One half of the cover round a hospital X-ray stand hides an iron frame 306 mm wide, which reaches from 110 mm behind the stand's upright axis to 132 mm ahead and 1,213 mm above the floor; the other half meets it at the mid-plane. Measured from that axis and the floor, it is held at M5 threads 231 mm behind, 104 mm off the mid-plane and 920, 1,060 and 1,200 mm up, and at an M8 post end 195 mm ahead, 92 mm off and 494 mm up. It must clear a 212 mm shaft leaving forward at 1,060 mm, a 266 mm hub below, an arm cover ending at 277 mm, a 104 mm hose flange behind at 1,165 mm, and a carrier sweeping out to 1,256 mm radius about a point 1,390 mm ahead and 1,060 mm up; it is wiped with disinfectant and knocked by trolleys, and 300 are needed a year.

A tall, light cover with many openings is wanted, in numbers too small for an injection tool this size. I vacuum-form it from ABS with a 3 mm wall, then rout the openings and drill it in a jig. The shell has about 2.3 times the area of its outline, so the sheet must start 7 mm thick to leave 3 mm on average.

- The front follows a 1,268 mm arc, 12 mm outside the carrier's sweep.
- The bottom edge lies at 282 mm, 5 mm above the arm cover.
- The shaft's opening is 224 mm, which leaves 6 mm all round. The hose's is 108 mm, shared with the other half.
- A flat side almost a metre high would drum at 3 mm. It is folded into nine facets at a pitch of 110 mm, running between 182 and 190 mm from the mid-plane.
- Walls have 1.5° of draft, so the shell leaves its mould sideways.
- The edge stops 0.5 mm short of the mid-plane, for a 1 mm seam.

Three screws hold the back and one the front. Each has a dry locking patch on its thread, as liquid threadlocker cracks ABS.

The model, in CadQuery:

```python
"""Near stand shell."""

from math import atan2, cos, radians, sin, tan
import cadquery as cq


def polar(r, angle):
    return r * cos(radians(angle)), r * sin(radians(angle))


def orbit(r, angle, along=0):
    """x and z about the isocentre: the angle rises from the carrier's axis, and along runs up the tangent."""
    c, s = polar(1, angle)
    return -r * c + along * s, r * s + along * c


def orbit_arc(r, start, end):
    """The corner of an outline whose rounding is the arc about the isocentre between two angles."""
    return (*orbit(r / cos(radians(start - end) / 2), (start + end) / 2), r)


ISO_Z = 1060
STAND_X = -1390
WALL, DRAFT, SEAM = 3, 1.5, 0.5  # formed covers; SEAM is half the gap between two shells
SLOPE = tan(radians(DRAFT))
FRAME_PAD = 65
FRAME_BELLY = 132
STAND_GAP_R, STAND_TOP_ANGLE, STAND_BOTTOM = 1268, 7, 282
YOKE_BACK = -231
YOKE_HALF = 120
YOKE_BEND = 6
STAND_BACK = YOKE_BACK - WALL - (YOKE_HALF - YOKE_BEND) * SLOPE
STAND_FRONT = [
    (*orbit(STAND_GAP_R / cos(radians(STAND_TOP_ANGLE - 5)), STAND_TOP_ANGLE), 24),
    orbit_arc(STAND_GAP_R, 5, -12),
    (*orbit(STAND_GAP_R, -12, -300), 600),
]
STAND_SIDE = [
    *((x - STAND_X, z + ISO_Z, r) for x, z, r in STAND_FRONT),
    (172, STAND_BOTTOM, 32), (-162, STAND_BOTTOM, 24), (STAND_BACK, 560, 900),
    (STAND_BACK, ISO_Z - (STAND_X + STAND_BACK) * tan(radians(STAND_TOP_ANGLE)), 24),
]
STAND_PLAN = [(-300, 50, 0), (-300, -192, 0), (130, -192, 70), (245, -65, 0), (245, 50, 0)]
STAND_EDGE, FACET_EDGE, FACET_START, FACET_PITCH, FACET_VALLEY, FACET_RIDGE = 16, 5, 276, 110, 182, 190
SHAFT_HOLE, HUB_OPENING = 224, [(136, 105), (88, 136)]  # the opening steps round the hub: half width and depth
CUFF_Z, CUFF_OPENING = 1165, 108
M5_CLEARANCE, M8_CLEARANCE = 5.5, 9  # ISO 273
SCREW_GRIP = 3.4
STAND_SHELL_SCREWS = [(-104, 920), (-104, 1060), (-104, 1200)]
STAND_FRONT_SCREWS = [(-92, 494)]


def rounded_path(corners, inset=0):
    """Start, middle and end of the rounding at each corner (u, v, radius), with the sides moved to their left by inset."""
    points, bends = [cq.Vector(u, v, 0) for u, v, _ in corners], []
    for k, point in enumerate(points):
        before = (point - points[k - 1]).normalized()
        after = (points[(k + 1) % len(points)] - point).normalized()
        turn = atan2(before.cross(after).z, before.dot(after))
        left, hand = cq.Vector(0, 0, 1).cross(before + after).normalized(), 1 if turn > 0 else -1
        corner = point + left * (inset / cos(turn / 2))
        r = max(corners[k][2] - hand * inset, 0) if corners[k][2] else 0
        run = r * tan(abs(turn) / 2)
        middle = corner + left * (hand * r * (1 / cos(turn / 2) - 1))
        bends.append((corner - before * run, middle, corner + after * run))
    return bends


def outline(workplane, corners, inset=0):
    """A closed wire round a polygon with rounded corners, made smaller all round by inset."""
    area = sum(a[0] * b[1] - a[1] * b[0] for a, b in zip(corners, corners[1:] + corners[:1]))
    bends = rounded_path(corners if area > 0 else corners[::-1], inset)
    last = bends[-1][2]
    path = workplane.moveTo(last.x, last.y)
    for start, middle, end in bends:
        if (start - last).Length > 1e-6:
            path = path.lineTo(start.x, start.y)
        if (end - start).Length > 1e-6:
            path = path.threePointArc((middle.x, middle.y), (end.x, end.y))
        last = end
    return path.close()


def tub(corners, depth, edge, inset, limit):
    """A drafted body on an outline, cut back by the limit, with its top edge rounded. With an inset it is the room inside."""
    height = depth - inset
    rim = outline(cq.Workplane("XZ"), corners, inset).val()
    crown = outline(cq.Workplane("XZ", origin=(0, -height, 0)), corners, inset + height * SLOPE).val()
    body = cq.Workplane(obj=cq.Solid.makeLoft([rim, crown])).intersect(limit)

    rise = [(face, -face.normalAt().y) for face in body.faces().vals()]
    top = [e for face, up in rise if up > 0.2 for e in face.Edges()]
    sides = [e for face, up in rise if abs(up) < 0.2 for e in face.Edges()]
    edges = [e for e in sides if any(e.isSame(t) for t in top)]
    return body.newObject(edges).fillet(edge - inset)


def stand_shell_body(inset):
    limit = outline(cq.Workplane("XY"), STAND_PLAN, inset).extrude(1500)
    facets = [(inset - (FACET_RIDGE if k % 2 else FACET_VALLEY), FACET_START + k * FACET_PITCH) for k in range(10)]
    beyond = (
        cq.Workplane("YZ", origin=(-300, 0, 0))
        .polyline([*facets, (-250, facets[-1][1]), (-250, FACET_START)])
        .close()
        .extrude(600)
    )
    return (
        tub(STAND_SIDE, 200, STAND_EDGE, inset, limit)
        .cut(beyond)
        .faces("%PLANE")
        .filter(lambda face: face.normalAt().y < -0.99)
        .edges()
        .fillet(FACET_EDGE - inset)
    )


# The wall between the cover's outer body and its room, trimmed at the seam
shell = (
    stand_shell_body(0)
    .cut(stand_shell_body(WALL))
    .cut(cq.Workplane("XY").box(4000, 2 * SEAM, 4000))
)

for half, depth in HUB_OPENING:
    notch = (
        cq.Workplane("XY")
        .box(2 * half, 2 * depth, 30)
        .edges("|Y")
        .fillet(11)
        .translate((0, 0, STAND_BOTTOM + WALL))
    )
    shell = shell.cut(notch)

shaft_hole = cq.Workplane("YZ", origin=(FRAME_PAD + 40, 0, ISO_Z)).circle(SHAFT_HOLE / 2).extrude(40)
cuff_hole = cq.Workplane("YZ", origin=(YOKE_BACK + 1, 0, CUFF_Z)).circle(CUFF_OPENING / 2).extrude(-9)
shell_screw_holes = (
    cq.Workplane("YZ", origin=(YOKE_BACK + 1, 0, 0))
    .pushPoints(STAND_SHELL_SCREWS)
    .circle(M5_CLEARANCE / 2)
    .extrude(-(SCREW_GRIP + 2))
)
front_screw_holes = (
    cq.Workplane("YZ", origin=(FRAME_BELLY + 63 - 1, 0, 0))
    .pushPoints(STAND_FRONT_SCREWS)
    .circle(M8_CLEARANCE / 2)
    .extrude(SCREW_GRIP + 2)
)

result = shell.cut(shaft_hole).cut(cuff_hole).cut(shell_screw_holes).cut(front_screw_holes)
```
